In a chaff cutter, a rocking shaft carries the arms of the lifting feed roller. It needs a bearing housing in each side plate.

Datum: the shaft's axis and the plate's inner face, outward positive.
- Side plate: 3.04 mm mild steel with a 34.2 mm hole; welding is allowed.
- Bush to be pressed in: 28 mm outside, 25 mm bore, 15 mm long.
- The arm's inner face runs at 4.04 mm and needs 0.4 mm of end play against this part.
- Inside the housing, the roller's slats pass 45 mm from the axis.
- A cross plate welded between the side plates has its front edge 25 mm from the axis.

The shaft rocks 18°. A choked feed loads the housing with about 4 kN for an instant. The two housings must line up across the machine. Wet chaff gets everywhere. 4,000 a year.

A 3 mm plate is too thin to hold a 15 mm bush, so the boss supplies the length. It is turned from mild steel S235 bar, which welds well to the plate.

A 34 mm neck enters the plate's hole and centres the boss. Behind it, a 44 mm collar 12 mm thick lies against the inner face and gives the weld a shoulder. The collar leaves 8 mm of wall round the 28 mm bore and stays 23 mm clear of the roller and 3 mm clear of the cross plate.

The neck ends 3.64 mm outside the inner face, so it doubles as the arm's end stop with the 0.4 mm play asked for. Overall length is 15.64 mm, and the bush sits 0.3 mm inside each end.

At 4 kN the bush carries 4,000 / (25 × 15) = 10.7 MPa. Both bosses are welded in on one mandrel, because bores welded separately wouldn't line up.

The part in CadQuery (millimetres):

```python
"""Pivot boss. Both are welded in on one mandrel.

z points outward from the collar's inner end; the plate's inner face is at z = BOSS_L.
"""

import cadquery as cq

PLATE = 3.04
HALF = 115
INSIDE = HALF - PLATE
FLOAT = 0.4
ARM_X = HALF + 1
BOSS_D, BOSS_L, BOSS_NECK, PIVOT_BUSH = 44, 12, 34, (28, 15)

BOSS_END = BOSS_L + ARM_X - FLOAT - INSIDE

bore = PIVOT_BUSH[0]

result = (
    cq.Workplane("XY")
    .circle(BOSS_D / 2)
    .circle(bore / 2)
    .extrude(BOSS_L)
    .union(
        cq.Workplane("XY")
        .circle(BOSS_NECK / 2)
        .circle(bore / 2)
        .extrude(BOSS_END)
    )
)
```
